Behind the motor of a benchtop disperser is an upright steel carriage plate. Behind that, two steel sleeves slide on guide rods. This part ties the plate to one sleeve; there are two per machine, 800 a year.

Take the plate's rear face and the sleeve's lower end as datums. The sleeve is 31.75 mm in diameter and 93 mm long, and its axis is 76.65 mm behind the plate. The part lies in the plane of that axis, square to the plate. A steel shelf 6.35 mm thick meets its inner side, with the shelf's underside 8.5 mm up.

The motor's axis is 77.4 mm ahead of the datum face. The head's weight and a 200 N push act there, 287 N in all. Assume that one part may have to carry the whole of it. The sleeve must stay square to the plate, or the head will bind. The finished carriage meets solvent splashes.

The load bends this part in its own plane, so a flat plate on edge is the stiff way to carry it. It is a plain S235 rectangle, 60.8 x 60 x 6.35 mm, laser-cut, welded in a jig and powder-coated with the carriage.

The 60.8 mm length is the gap itself: 76.65 less the sleeve's radius of 15.9 mm. Straight edges are enough, because the rear one meets the sleeve along a line and stands only 0.3 mm off it at the corners, which a fillet weld along each side bridges.

The 60 mm height joins about two thirds of the sleeve's length, which holds it square. The greatest bending is at the sleeve, 138 mm behind the motor's axis: 287 × 138 = 39.6 N m. On 6.35 × 60² / 6 = 3,810 mm³ that is 10 MPa, even with one web carrying everything.

There are no holes, since every joint is a weld.

The model, in OpenSCAD:

```openscad
// Web, drawn lying flat and centred on the origin; +x points to the sleeve and +y is up.
// The plate's rear face is at x = -WEB_L / 2, and the sleeve's lower end at y = -37.5.

$fn = 96;

AXIS_Y = -58;
PLATE_T = 6.35;
ROD_Y = 96;
MOTOR_H = 71;
CARRIAGE_Y = AXIS_Y + MOTOR_H;
SLEEVE_D = 31.75;
WEB_H = 60;
WEB_Y = CARRIAGE_Y + PLATE_T;
WEB_L = ROD_Y - SLEEVE_D / 2 - WEB_Y;

translate([-WEB_L / 2, -WEB_H / 2, 0])
    cube([WEB_L, WEB_H, PLATE_T]);
```
